The motor in a toy's gear case lies at right angles to the other shafts. Your gear turns the corner, reduces the speed by 3, and drives the next wheel. It runs free on a 2 mm steel pin. Distances are from the pin's axis, depths from the case's middle plane.

- Motor pinion: 9 teeth, module 0.5, 5.75 mm across the tips and 3.6 mm across the roots, acetal. Its axis crosses the pin's at depth -1.1 mm, and its teeth cover distances from 4.85 to 9.35 mm.
- Next wheel: 36 teeth, module 0.5, acetal, shift -0.35, addendum 0.9, centre 11.25 mm away, depths -2.4 to 0.4 mm.
- Stops on the pin: -5.5 and 2.2 mm. A round boss of 3.1 mm radius surrounds the next wheel's axis below depth -2.5 mm.

It runs at 2,000 rpm, and carries 7.8 mN m when the motor stalls. 30,000 a year.

A reduction of 3 from 9 teeth asks for 27 teeth on a face. Their spacing matches the pinion's at a radius of 27 × 0.5 / 2 = 6.75 mm, so the teeth start at 6.8 mm. They end at 7.7 mm, because the tips get narrower further out: 0.46 mm wide at the inner end and 0.32 mm at the outer. The disc's radius of 7.8 mm also stays clear of the boss.

The teeth are 1 mm high, from depth -4.1 to -3.1 mm. This leaves 0.13 mm under the motor pinion's tips and 0.2 mm over its roots.

For the next wheel, a 9-tooth pinion is moulded on, since 9 + 36 teeth give the 11.25 mm centres. Its shift of +0.35 thickens the roots and balances the wheel's -0.35. At stall it pushes with 7.8 mN m / 2.25 mm = 3.5 N.

Both mates are acetal, so I choose PA6. All the teeth draw from one mould half, and the gate sits on the plain back.

CAD program (FreeCAD, mm):

```python
"""Crown gear."""

from math import acos, cos, pi, radians, sin, tan
import FreeCAD as App
import Part
from FreeCAD import Vector

MODULE, PRESSURE_ANGLE, BACKLASH = 0.5, 20, 0.06
CROWN_TEETH = 27
FIRST_PAIR = (9, 36)
FIRST_SHIFT = 0.35
FIRST_ADDENDUM = 0.9
PIN_D = 2
PLAY = 0.15
CROWN_Z = (-5.4, -4.1, -3.1, 2.1)  # back, tooth root, tooth tip, end of the pinion
CROWN_TOOTH = [(6.8, 1.2, 0.46), (7.7, 1.6, 0.32)]  # radius, width at the root and at the tip


def teeth_outline(teeth, shift=0.0, turn=0.0, module=MODULE, addendum=1, backlash=BACKLASH):
    """An involute wheel with a tooth at the angle turn."""
    angle, pitch_r = radians(PRESSURE_ANGLE), module * teeth / 2
    base, tip, root = pitch_r * cos(angle), pitch_r + module * (addendum + shift), pitch_r - module * (1.25 - shift)
    low = max(base, root)

    def flank(k, r, side):
        roll = acos(min(base / r, 1))
        half = (pi / 2 + 2 * shift * tan(angle) - backlash / module) / teeth + tan(angle) - angle - tan(roll) + roll
        a = radians(turn) + 2 * pi * k / teeth + side * half
        return Vector(r * cos(a), r * sin(a), 0)

    edges = []
    for k in range(teeth):
        if low > root:
            edges.append(Part.makeLine(flank(k, root, -1), flank(k, low, -1)))
        edges.append(Part.Arc(flank(k, low, -1), flank(k, (low + tip) / 2, -1), flank(k, tip, -1)).toShape())
        edges.append(Part.makeLine(flank(k, tip, -1), flank(k, tip, 1)))
        edges.append(Part.Arc(flank(k, tip, 1), flank(k, (low + tip) / 2, 1), flank(k, low, 1)).toShape())
        if low > root:
            edges.append(Part.makeLine(flank(k, low, 1), flank(k, root, 1)))
        edges.append(Part.makeLine(flank(k, root, 1), flank(k + 1, root, -1)))
    return Part.Face(Part.Wire(edges))


back, root, tip, end = CROWN_Z
profiles = []
for r, at_root, at_tip in CROWN_TOOTH:
    profiles.append(Part.makePolygon([
        Vector(r, -at_root / 2, root),
        Vector(r, at_root / 2, root),
        Vector(r, at_tip / 2, tip),
        Vector(r, -at_tip / 2, tip),
        Vector(r, -at_root / 2, root),
    ]))
tooth = Part.makeLoft(profiles, True, True)

part = Part.makeCylinder(CROWN_TOOTH[1][0] + 0.1, root - back, Vector(0, 0, back))
part = part.multiFuse([tooth.rotated(Vector(0, 0, 0), Vector(0, 0, 1), 360 * k / CROWN_TEETH) for k in range(CROWN_TEETH)])
outline = teeth_outline(FIRST_PAIR[0], FIRST_SHIFT, addendum=FIRST_ADDENDUM)
pinion = outline.translated(Vector(0, 0, root)).extrude(Vector(0, 0, end - root))
part = part.fuse(pinion).removeSplitter()
part = part.cut(Part.makeCylinder((PIN_D + PLAY) / 2, end - back + 2, Vector(0, 0, back - 1)))

result = part
Part.show(result)
```
